- This is the moving half of a magnetic trip: at 1,250 A, within 20%, a yoke pulls it in and it turns a trip bar.
- Datum: the hinge axis at mid-width. "Out" means toward the yoke.
- Hinge: a 2 × 20 mm pin in a bracket 13 mm wide.
- Yoke poles: 5.2 to 7.2 mm either side of centre and 3 to 12.5 mm out. Their faces slope at 17°, from 7.4 to 10.3 mm below the hinge.
- Return spring: 3.9 mm bore, 8.5 mm out. It pushes up with 2.1 N at 6.2 mm below the hinge.
- Rests in the case: 3.2 mm below the hinge, 3.1 to 7 mm on the side away from the yoke.
- Trip bar: axis 6 mm out and 21.5 mm up. Its paddle, 17.8 mm wide, hangs to 9.5 mm above the hinge, with its near face 5.1 mm out. It must turn 5.5°.
- The channel is 21 mm wide; a heater below runs at about 120 °C.
- Yearly need: 600,000.

One part has to close the magnetic circuit, hinge, rest and strike. A U stamped from 2 mm DC01 does all four. Low-carbon steel carries flux well and bends easily; 5 µm of zinc protects it.

The web bridges both yoke poles, with a section of 7.9 × 2 mm for the flux. A half-sheared peg, 2.6 mm across, keeps the spring in place without another piece.

The legs stand 13.4 mm apart, so they straddle the bracket with 0.2 mm a side. Their 2.1 mm holes turn freely on the pin. Behind the hinge each leg has a tail that lies on the case's rests. This sets the open gap, 2.9 mm at the spring, on which the trip current depends.

A finger on each leg rises 13 mm above the hinge and overlaps the paddle by 3.5 mm. After 1.7 mm of free travel it meets the paddle, and the full 17° swing turns the bar by about 9°, well past the 5.5° needed. The trip current itself is to be tested.

The model, in FreeCAD:

```python
"""Armature. The hinge axis lies at y = -28, z = 19.5, with mid-width at x = 0; out is -y and up is +z."""

import FreeCAD as App
import Part
from FreeCAD import Vector
from math import sin, tan

SIDES = (-1, 1)
PLAY = 0.1
BEND_R = 1
FOOT_Z = 16.3
PEG_D = 2.6
PEG_H = 0.7
CORE_Y = -36.5
HINGE = (-28, 19.5)
HINGE_D = 2
ARMATURE_T, ARMATURE_X, ARMATURE_Y, ARMATURE_Z, REST_Z = 2, 6.7, (-40.5, -32.6), 13.3, FOOT_Z


def outline(corners):
    """A face from its corners, each a point and the radius that rounds it."""
    ends = []
    for (a, _), (b, r), (c, _) in zip(corners[-1:] + corners, corners, corners[1:] + corners):
        if r:
            before, after = (a - b).normalize(), (c - b).normalize()
            half = before.getAngle(after) / 2
            lead = r / tan(half)
            middle = b + (before + after).normalize() * (r / sin(half) - r)
            ends.append((b + before * lead, middle, b + after * lead))
        else:
            ends.append((b, None, b))
    edges = []
    for (start, middle, end), following in zip(ends, ends[1:] + ends):
        if middle:
            edges.append(Part.Arc(start, middle, end).toShape())
        if end.distanceToPoint(following[0]) > 1e-6:
            edges.append(Part.LineSegment(end, following[0]).toShape())
    return Part.Face(Part.Wire(edges))


def channel(x, t, z, legs, y0, y1, r=BEND_R):
    """The web and both bends of a U: x is its inside half width, z the underside of its floor."""
    section = [(-x - t, legs, 0), (-x - t, z, r + t), (x + t, z, r + t), (x + t, legs, 0),
               (x, legs, 0), (x, z + t, r), (-x, z + t, r), (-x, legs, 0)]
    face = outline([(Vector(px, y0, pz), radius) for px, pz, radius in section])
    return face.extrude(Vector(0, y1 - y0, 0))


ARMATURE_ROOT = ARMATURE_Z + ARMATURE_T + BEND_R
# y, z and corner radius
ARMATURE_LEG = [(ARMATURE_Y[0], ARMATURE_ROOT, 0), (ARMATURE_Y[0], 19.5, 1), (-31.4, 23, 2), (-31.4, 32.5, 1), (-28.4, 32.5, 1),
                (-25.6, 22.6, 2), (-22, 19.3, 1), (-22, REST_Z, 0.6)]

armature = channel(ARMATURE_X, ARMATURE_T, ARMATURE_Z, ARMATURE_ROOT, *ARMATURE_Y)
for s in SIDES:
    leg = outline([(Vector(s * ARMATURE_X, y, z), r) for y, z, r in ARMATURE_LEG]).extrude(Vector(s * ARMATURE_T, 0, 0))
    hole = Part.makeCylinder((HINGE_D + PLAY) / 2, ARMATURE_T, Vector(s * ARMATURE_X, *HINGE), Vector(s, 0, 0))
    armature = armature.fuse(leg.cut(hole))

# half-sheared spring peg
armature = armature.fuse(Part.makeCylinder(PEG_D / 2, PEG_H, Vector(0, CORE_Y, ARMATURE_Z - PEG_H)))
armature = armature.cut(Part.makeCylinder(PEG_D / 2, PEG_H, Vector(0, CORE_Y, ARMATURE_Z + ARMATURE_T - PEG_H)))

result = armature.removeSplitter()
Part.show(result)
```
